- The part takes 40 A from a feed bar down to a circuit board, with at most 30 K temperature rise in 0 to 50 °C air. The cabinet is dry.
- Datum: the post's vertical axis at the board's top; x across the bar, y along it, z up.
- Feed bar: copper, 5 mm wide and 2.5 mm thick, underside at z = 9.9. It is already in the terminal body when the post comes up from below, and the two must then stay joined for good.
- Board: 1.6 mm thick, plated holes of 3.7 mm at x = ±2.2, soldered from below.
- Shaft in the terminal body: 8.7 x 2.3 mm (x, y) at the board, narrowing to 8.45 x 2.05 mm at z = 13.9. Above that, an opening of at least 7.1 x 3.1 mm admits a tool.
- The terminal body takes the thrust and torque of the clamp screws.
- Quantity: 15,000 a year.

Forty amperes must cross from a bar to a board through a narrow shaft, so I use a flat plate of copper ETP, 2 mm thick and 8.4 mm wide. Copper conducts well and is soft enough to stake. The outline is flat, so it is blanked from strip, then tinned for soldering.

Two pins of 2.8 x 2 mm carry 40 / (2 × 2.8 × 2) = 3.6 A/mm². Each measures 3.44 mm across its corners and enters a 3.7 mm hole. One pin of the same section, 5.6 x 2 mm, would need a round hole of about 6 mm. The pins reach 3.5 mm down, which leaves 1.9 mm below the board for the solder.

At the top, the bar lies in a 5 mm slot between two horns, each 1.7 mm wide. A punch from above pushes their inner edges 0.5 mm over the bar, which holds it down on its seat without a screw. The temperature rise at this joint is to be tested.

CAD program (build123d, mm):

```python
"""Solder post. A plate with two pins; the feed bar lies between its horns, whose inner edges are staked down over it."""

from build123d import *

TAIL, STAND_OFF = 3.5, 0.8  # solder tails below and their shoulders above the board's top
THROAT_TOP = 9.9
BAR_T = 2.5
BAR_W = 5
POST_T, POST_W, POST_HORN, POST_PIN_X, POST_PIN_W = 2, 8.4, 1.5, 2.2, 2.8
BAR_TOP = THROAT_TOP + BAR_T
POST_TOP = BAR_TOP + POST_HORN


def symmetric(half):
    """A closed outline from its right half."""
    return half + [(-u, *rest) for u, *rest in reversed(half) if u]


POST_HALF = [(POST_PIN_X - POST_PIN_W / 2, 2, 0.75), (POST_PIN_X - POST_PIN_W / 2, -TAIL, 1), (POST_PIN_X + POST_PIN_W / 2, -TAIL, 1),  # pin
             (POST_PIN_X + POST_PIN_W / 2, STAND_OFF, 1), (POST_W / 2, 2, 1), (POST_W / 2, POST_TOP, 0.5)]


def outline(corners, plane=Plane.XY):
    """A face from its corners (u, v) or (u, v, radius)."""
    with BuildSketch(plane) as sketch:
        with BuildLine():
            Polyline([corner[:2] for corner in corners], close=True)
        make_face()
        for u, v, *radius in corners:
            if any(radius):
                fillet(sketch.vertices().sort_by_distance((u, v, 0))[0], radius[0])
    return sketch.sketch


side = BAR_W / 2
lug = [(side + 1, POST_TOP), (side + 1, BAR_TOP + 1), (side - 0.5, BAR_TOP + 1), (side - 0.5, BAR_TOP), (side, BAR_TOP)]
with BuildPart() as post:
    extrude(outline(symmetric([*POST_HALF, *lug, (side, THROAT_TOP)]), Plane.XZ), POST_T / 2, both=True)

result = post.part
```
